A drone's lift motor turns on two deep-groove bearings, 17 x 35 x 10 mm. I want a part between their inner rings that lets the shaft's nut take out the bearings' axial play without crushing them.

Measured from the lower bearing's underside, the bearings sit at 0 to 10 and 37 to 47 mm. Their outer rings are held 27.0 mm apart by a sleeve with a 31 mm bore. The shaft between them is 16.99 mm in diameter, and the inner rings are 22.8 mm across outside. The nut pulls the lower inner ring up towards the upper one, which rests against the rotor.

The nut's clamping force goes through the part, and has to stay above the propeller's lift, up to 440 N. It all spins at 2,300 rpm. 40,000 a year.

What matters here is length. The outer rings stand 27.0 mm apart, so this sleeve is 26.9 mm long. As the nut tightens, the inner rings close up by as much as that 0.1 mm. This takes out the play, and then the sleeve stops them, so the nut can be tight without loading the balls further.

The bore is 18 mm, about 1 mm over the shaft, so it slides on freely and only the ends need to be accurate. The outside is 22 mm. Centred, that stays on the inner ring's 22.8 mm face. Pushed right over on the shaft, the sleeve sits 0.5 mm off centre and overhangs that face by 0.1 mm. This does no harm, as a bearing's shield or seal lies back from the face, and the outer sleeve's 31 mm bore is still 4 mm away.

The section is 126 mm², so each kilonewton of the nut's clamping adds only 8 MPa. Aluminium 6061-T6 is ample. The piece is faced and parted from tube on a lathe, which leaves both ends square, and is then tumbled to take off the burrs.

CAD program (FreeCAD, mm):

```python
"""Inner spacer. z = 0 is its lower end, 10 mm above the lower bearing's underside; BEARING_Z counts from 64 mm below that underside."""

import FreeCAD as App
import Part
from FreeCAD import Vector

BEARING = (17, 35, 10)
BEARING_Z = (64, 101)


def make_ring(bore, d, length):
    return Part.makeCylinder(d / 2, length).cut(Part.makeCylinder(bore / 2, length))


SPACER_L, PRELOAD = BEARING_Z[1] - BEARING_Z[0] - BEARING[2], 0.1  # the shorter inner spacer lets the nut take up the bearings' axial play
INNER_SPACER = (18, 22)

result = make_ring(*INNER_SPACER, SPACER_L - PRELOAD)
Part.show(result)
```
